In an oil-filled servo, the output shaft's collar must not grind on the end of its bush. A washer between them takes the thrust.

- Shaft 25 mm; collar 30 mm across.
- The bush is 32 mm outside, and ends flush with a shoulder in the aluminium body. The recess in front of that shoulder is 39 mm across. On one side an encoder's read head stands in it, level with the washer, with its face 18.1 mm from the shaft's axis.
- Collar and bush are 2 mm apart.
- Worst duty, in the servo that turns a lead screw: 1 kN at 120 rpm for 50 s at a time, with 2.5 kN for moments at a stop.
- It runs in clean oil.
- The vehicle has five such servos; 100 washers a year.

A plastic washer spares both the steel collar and the bush, and can be replaced. Acetal keeps its size in oil and turns cleanly.

The collar bears on a ring from 25.4 to 30 mm, about 200 mm². At 1 kN that is 5 MPa, and 12.5 at the peak. At 120 rpm the rubbing speed is 0.17 m/s, so pressure times speed is about 0.9 MPa·m/s. Dry acetal would not stand that. In oil, and for 50 s at a time, I expect it to last, but wear is to be tested.

The washer is 2 mm thick, to fill the gap. Its 35 mm outside reaches 1.5 mm past the bush onto the body's shoulder, and still clears the wall of the recess by 2 mm. The read head is nearer: it is 0.6 mm away, or 0.4 when the washer has moved over by its play on the shaft, so the outside must not grow. The 25.4 mm bore turns freely on the shaft. It is turned, bored and parted off from rod.

CAD program (CadQuery, mm):

```python
"""Thrust washer."""

import cadquery as cq

STOCK_D = 25

result = cq.Workplane("XY").circle(35 / 2).circle((STOCK_D + 0.4) / 2).extrude(2)
```
